Core of a small servo, between its covers. Mm from the output axis: y up, z forward.
- Covers: 20 x 40, y -30 to 10, R2 edges; seams z 4.7 and -12.8; front cover's room R8.9 round y 0 to -20; M2 screws (±7.5, 7.5), (±7.5, -27.5).
- Output bearing: Ø8 x 3 from z 1.6, 165 N.
- Motor: Ø17, y -20.25, face z 2.3, pilot Ø6 x 1, M1.6 at (±4.92, -21.12), pinion Ø3.45 to z 6.
- First wheel: Ø16.5, y -10.8, z 4.9 to 5.9.
- Bush: Ø3.5, y -10.8, foot z 2.7; its lowest 0.5 is Ø3.2.
- Pin: Ø1.5, y -20.6, foot z 6.6. A cup wheel, Ø7 inside, turns round it; its shim rests at z 8.1.
- Board: front z -6.7, 17.4 wide, round top, bottom y -13.3 with an R8.9 notch round the motor, M1.6 at (±6.5, -11.2); sockets 7.9 x 4.8 face both sides, y -4.5, z -12.5 to -7.7.

Dry rooms; 3,000 yearly.

Nearly everything here is a seat, so I mill it from 6061-T6, from the two ends only.

From the rear come the 17.1 motor bore, the board room with its ledges, and the socket windows. The windows run out to the rear seam, because the sockets reach past the room's wall and have to slide in with the board.

From the front comes the deck, 2.4 thick over the motor. The pin stands almost on the motor's axis, so a Ø6.4 hood bridges the pinion and holds the pin's lowest 1.5 mm. It fits inside the Ø7 cup. An R8.4 relief in its side lets the first wheel drop straight past, 0.15 clear.

The bearing seat is 7.99, for a light press, against a lip 0.7 thick. The bush seat is reamed to 0.5 short of its floor, as a reamer doesn't cut full size to the bottom. Two lips, 0.8 high and 0.03 under the cover's room in radius, locate the front cover.

The part in FreeCAD (millimetres):

```python
"""Middle case."""

import math
import FreeCAD as App
import Part
from FreeCAD import Vector

CASE_W = 20
CASE_H = 40
CASE_R = 2  # long edges
AXIS_DROP = 10  # output axis below the top of the case
CASE_Y = AXIS_DROP - CASE_H / 2  # middle of the outline
DECK_Z = 4.7  # front seam and top of the gear deck
SEAM_Z = -12.8  # rear seam
EDGE = 0.3  # lead-in of the bearing seat and the motor bore
SMALL_EDGE = 0.15  # lead-in of the pin hole and the bush seat
ROOM_R = 8.9  # half the width of the gear room and the board room
LIP_R, LIP_BORE_R, LIP_H = ROOM_R - 0.03, 7.9, 0.8  # lips that locate the front cover
CORNER_IN = 2.5  # case screws from the sides
CORNERS = [(x * (CASE_W / 2 - CORNER_IN), CASE_Y + y * (CASE_H / 2 - CORNER_IN)) for x in (-1, 1) for y in (-1, 1)]
WINDOW_Y, WINDOW_W, WINDOW_H = -4.5, 8.3, 5.2
CLEAR = {1.6: 1.8, 2: 2.2, 3: 3.2}  # clearance holes
PITCH = {1.6: 0.35, 2: 0.4, 3: 0.5}
TAP_RUN = 0.8  # core hole below a blind thread
MOTOR_PINION = dict(module=0.3, teeth=9, shift=0.5, tip=3.45)
WHEEL_1 = dict(module=0.3, teeth=54, shift=-0.5, tip=16.5)
PINION_3 = dict(module=0.4, teeth=12, shift=0.5, tip=6)
OUTPUT_WHEEL = dict(module=0.4, teeth=42, shift=-0.5, tip=17.2)
MIDDLE_Y = -OUTPUT_WHEEL["module"] * (OUTPUT_WHEEL["teeth"] + PINION_3["teeth"]) / 2
MOTOR_Y = MIDDLE_Y - WHEEL_1["module"] * (WHEEL_1["teeth"] + MOTOR_PINION["teeth"]) / 2
PIN_Y = MIDDLE_Y - 9.8  # the cup wheel's axis, 9.8 below the first wheel's
AXIS, MIDDLE, MOTOR, PIN_AT = ([(0, y)] for y in (0, MIDDLE_Y, MOTOR_Y, PIN_Y))
DECK_BUSH = dict(bore=2.5, d=3.5, length=1.6)
DECK_BUSH_Z = 2.7
REAM_SHORT, REAM_STOCK = 0.5, 0.1  # the foot of each bush's seat stays unreamed, and the bush's pilot stands free in it
PIN_D = 1.5
PIN_Z = 6.6
HOOD_D, HOOD_UNDER_Z, HOOD_Z, HOOD_R = 6.4, 6.2, 8.1, 0.5
HOOD_RELIEF_R, PINION_ROOM_D = 8.4, 4  # the first wheel drops straight past the hood
INNER_BEARING = dict(bore=4, d=8, width=3)
INNER_BEARING_Z = 1.6
SEAT_PRESS = 0.01  # N7
INNER_SEAT_D = INNER_BEARING["d"] - SEAT_PRESS
INNER_LIP_D = 7
MOTOR_Z = 2.3
MOTOR_HOLES = 10
MOTOR_BORE_D, MOTOR_SEAT_D, MOTOR_SEAT_H = 17.1, 6.02, 1.2
MOTOR_HOLE_DROP = 10  # degrees; the two holes are not opposite, so the motor bolts in one way only
MOTOR_THREADS = [(s * MOTOR_HOLES / 2 * math.cos(math.radians(MOTOR_HOLE_DROP)), -MOTOR_HOLES / 2 * math.sin(math.radians(MOTOR_HOLE_DROP))) for s in (-1, 1)]
MOTOR_SCREWS = [(x, MOTOR_Y + y) for x, y in MOTOR_THREADS]
BOARD_Z, BOARD_T, BOARD_GAP = -7.7, 1, 0.2
LEDGE_Z, BAY_Z = BOARD_Z + BOARD_T, 0.9
EAR_Y, EAR_R = -13.5, 1.6  # lower end of the board room
BAY_TOP_Y, BAY_SIDE_Y, BAY_END_Y, BAY_END_W, BAY_R = 7.7, -8.9, -10.7, 8.4, 1.6
BAY_HALF_W = ROOM_R - BOARD_GAP
BOARD_SCREWS = [(s * 6.5, -11.2) for s in (-1, 1)]
BOARD_TAP_DEPTH = 3.6


def rounded(prism, r, picked):
    """Round the upright edges for which picked(x, y) holds."""
    edges = [e for e in prism.Edges if e.BoundBox.ZLength > 0.1 and picked(e.CenterOfMass.x, e.CenterOfMass.y)]
    return prism.makeFillet(r, edges)


def domed(r, points, z, height):
    """A prism with a half round upper end about the output axis and the given corners below."""
    arc = Part.Arc(Vector(r, 0, z), Vector(0, r, z), Vector(-r, 0, z)).toShape()
    corners = [(-r, 0)] + points + [(r, 0)]
    sides = Part.makePolygon([Vector(x, y, z) for x, y in corners])
    return Part.Face(Part.Wire([arc] + sides.Edges)).extrude(Vector(0, 0, height))


def case_block():
    block = Part.makeBox(CASE_W, CASE_H, DECK_Z - SEAM_Z, Vector(-CASE_W / 2, CASE_Y - CASE_H / 2, SEAM_Z))
    return rounded(block, CASE_R, lambda x, y: True)


def half_ring(z, y, way):
    """A lip round the upper (way 1) or lower (way -1) end of a room."""
    right, left = Vector(LIP_R, y, z), Vector(-LIP_R, y, z)
    bore_right, bore_left = Vector(LIP_BORE_R, y, z), Vector(-LIP_BORE_R, y, z)
    outline = Part.Wire([
        Part.Arc(right, Vector(0, y + way * LIP_R, z), left).toShape(),
        Part.LineSegment(left, bore_left).toShape(),
        Part.Arc(bore_left, Vector(0, y + way * LIP_BORE_R, z), bore_right).toShape(),
        Part.LineSegment(bore_right, right).toShape(),
    ])
    return Part.Face(outline).extrude(Vector(0, 0, LIP_H))


def hood():
    height = HOOD_Z - DECK_Z
    body = Part.makeCylinder(HOOD_D / 2, height, Vector(0, PIN_Y, DECK_Z))
    relief = Part.makeCylinder(HOOD_RELIEF_R, height + 2, Vector(0, MIDDLE_Y, DECK_Z - 1))
    return rounded(body.cut(relief), HOOD_R, lambda x, y: y > PIN_Y + 1)


def board_room():
    room = domed(ROOM_R, [(-ROOM_R, EAR_Y), (ROOM_R, EAR_Y)], SEAM_Z, LEDGE_Z - SEAM_Z)
    return rounded(room, EAR_R, lambda x, y: y < EAR_Y + 0.01)


def bay():
    """The room in front of the board; it leaves a ledge at the top and one under each screw."""
    w, end = BAY_HALF_W, BAY_END_W / 2
    points = [(-w, BAY_SIDE_Y), (-end, BAY_SIDE_Y), (-end, BAY_END_Y), (end, BAY_END_Y), (end, BAY_SIDE_Y), (w, BAY_SIDE_Y)]
    height = BAY_Z - LEDGE_Z
    room = domed(w, points, LEDGE_Z, height)
    room = room.cut(Part.makeBox(CASE_W, CASE_W, height + 2, Vector(-CASE_W / 2, BAY_TOP_Y, LEDGE_Z - 1)))

    def picked(x, y):
        side = abs(y - BAY_SIDE_Y) < 0.01 and abs(x) > BAY_HALF_W - 0.01
        return side or y > BAY_TOP_Y - 0.01 or y < BAY_END_Y + 0.01

    return rounded(room, BAY_R, picked)


def bore(places, d, mouth, end, lead=0.0):
    """Solids to cut flat-ended holes from level mouth to level end, with a lead-in."""
    way = Vector(0, 0, math.copysign(1, end - mouth))
    holes = []
    for x, y in places:
        at = Vector(x, y, mouth)
        holes.append(Part.makeCylinder(d / 2, abs(end - mouth), at, way))
        if lead:
            holes.append(Part.makeCone(d / 2 + lead, d / 2, lead, at, way))
    return holes


def bush_seat(size, mouth, floor):
    """A blind seat on the third pinion's axis, reamed down to its foot."""
    foot = floor - math.copysign(REAM_SHORT, floor - mouth)
    return bore(MIDDLE, size["d"], mouth, foot, SMALL_EDGE) + bore(MIDDLE, size["d"] - REAM_STOCK, foot, floor)


def tapped(places, d, mouth, depth):
    """Blind threads, depth signed along z, each with its core hole and drill point beyond."""
    way, core = math.copysign(1, depth), d - PITCH[d]
    end = mouth + depth + way * TAP_RUN
    points = [Part.makeCone(core / 2, 0, 0.18 * core, Vector(x, y, end), Vector(0, 0, way)) for x, y in places]
    return bore(places, d, mouth, mouth + depth) + bore(places, core, mouth, end) + points


# gear deck: two lips, the hood, and the seats of bush, pin and bearing
case = case_block().multiFuse([
    half_ring(DECK_Z, 0, 1),
    half_ring(DECK_Z, 2 * CASE_Y, -1),
    hood(),
]).removeSplitter()
case = case.cut(bush_seat(DECK_BUSH, DECK_Z, DECK_BUSH_Z))
case = case.cut(bore(PIN_AT, PIN_D, HOOD_Z, PIN_Z, SMALL_EDGE))
case = case.cut(bore(AXIS, INNER_SEAT_D, DECK_Z, INNER_BEARING_Z, EDGE))
case = case.cut(bore(AXIS, INNER_LIP_D, DECK_Z, BAY_Z))
# motor bore, pilot and pinion room
case = case.cut(bore(MOTOR, MOTOR_BORE_D, SEAM_Z, MOTOR_Z, EDGE))
case = case.cut(bore(MOTOR, MOTOR_SEAT_D, MOTOR_Z, MOTOR_Z + MOTOR_SEAT_H))
case = case.cut(bore(MOTOR, PINION_ROOM_D, MOTOR_Z, HOOD_UNDER_Z))
case = case.cut(bore(MOTOR_SCREWS, CLEAR[1.6], DECK_Z, MOTOR_Z))
# board room
case = case.cut(board_room())
case = case.cut(bay())
case = case.cut(tapped(BOARD_SCREWS, 1.6, LEDGE_Z, BOARD_TAP_DEPTH))
# socket windows
case = case.cut(Part.makeBox(CASE_W, WINDOW_W, WINDOW_H, Vector(-CASE_W / 2, WINDOW_Y - WINDOW_W / 2, SEAM_Z)))
case = case.cut(bore(CORNERS, CLEAR[2], SEAM_Z, DECK_Z))

result = case.removeSplitter()
Part.show(result)
```
